Two drives share one axis in a robot's wrist, and this shaft is the outer one. A 15 mm shaft passes right through it at its own speed. Zero is where your axis crosses that of the mating mitre gear.

Your mitre gear has a 25 mm bore and sits from 19 to 46 mm. Ball bearings of 25 mm bore sit at 46 to 61 and 73 to 88 mm, with a lip seal for a 30 mm shaft at 65 to 72 mm between them. A pulley of 25 mm bore takes 90 to 109 mm. Both hubs have 6 mm keyways. The gear end stands in oil that must not creep along the inner shaft, so carry a 15 x 21 x 3 mm lip seal at that end. The mating gear's shaft ends 18 mm from your axis. Expect 20 N m at peak and 3,100 rpm; we need 1,500 a year.

The oil has two ways out, round this shaft and through it, so it needs two seals. A 30 mm collar between the bearings is hardened and ground as the outer seal's track, and its ends locate both bearings. For the inner seal the nose is carried forward to 14 mm, where a socket 21 mm wide and 3 mm deep holds it in front of the gear. The nose is 25 mm across, and so stays 5.5 mm from the mating shaft.

The bore is 16 mm, which leaves 0.5 mm all round the inner shaft. A larger bore would cost strength where the shaft is thinnest: under the 2.5 mm deep keyseats only 2 mm of wall remains. In the plain tube 20 N m gives 20,000 × 12.5 / 31,900 = 8 MPa of shear.

It is turned from 42CrMo4, keyseated, hardened on the collar, and ground there, in both bearing seats and under both hubs.

The part in OpenSCAD (millimetres):

```openscad
// Hollow spindle.

$fn = 96;

LEAD_IN = 0.5;
SEAT_FIT = 0.012;
BEARING_WIDE = 15;  // 6205
SPINDLE_SEAL_D = 30;
INPUT_SEAL_D = 21;
INPUT_SEAL_DEEP = 3;
MITRE_BACK = 46;
SLEEVE_END = 88;
SPINDLE_D = 25;
SPINDLE_BORE = 16;
HOLLOW_NOSE = 14;
PULLEY_WIDE = 17;
INNER_BELT = 92;

// under shrunk hubs only; one low key to DIN 6885-3 for all shafts
KEY_WIDE = 6;
KEY_HIGH = 4;
KEY_LONG = 14;
GEAR_KEY_LONG = 22;
KEY_SUNK = 2.5;

C = LEAD_IN;  // a lead-in chamfer at a corner of a profile
MITRE_KEY = MITRE_BACK - 12;

// diameter, level, length
GEAR_KEY = [SPINDLE_D, MITRE_KEY, GEAR_KEY_LONG];
INNER_KEY = [SPINDLE_D, INNER_BELT + PULLEY_WIDE / 2, KEY_LONG];

module key_outline(level, long) {
    hull()
        for (side = [-1, 1])
            translate([0, level + side * (long - KEY_WIDE) / 2])
                circle(d = KEY_WIDE);
}

// Closed keyseats on the +x side of a shaft along z.
module keyseats(seats) {
    for (seat = seats)
        translate([seat[0] / 2 - KEY_SUNK, 0, 0])
            rotate([90, 0, 90])
                linear_extrude(KEY_HIGH)
                    key_outline(seat[1], seat[2]);
}

module spindle_blank() {
    r = (SPINDLE_D + SEAT_FIT) / 2;
    collar = SPINDLE_SEAL_D / 2;
    bore = SPINDLE_BORE / 2;
    seal = INPUT_SEAL_D / 2;
    seal_floor = HOLLOW_NOSE + INPUT_SEAL_DEEP;
    collar_start = MITRE_BACK + BEARING_WIDE;
    collar_end = SLEEVE_END - BEARING_WIDE;
    end = INNER_BELT + PULLEY_WIDE;

    rotate_extrude()
        polygon([
            [bore, seal_floor],
            [seal, seal_floor],
            [seal, HOLLOW_NOSE + C],
            [seal + C, HOLLOW_NOSE],
            [r - C, HOLLOW_NOSE],
            [r, HOLLOW_NOSE + C],
            [r, collar_start],
            [collar, collar_start],
            [collar, collar_end - C],
            [collar - C, collar_end],
            [r, collar_end],
            [r, end - C],
            [r - C, end],
            [bore + C, end],
            [bore, end - C]
        ]);
}

difference() {
    spindle_blank();
    keyseats([GEAR_KEY, INNER_KEY]);
}
```
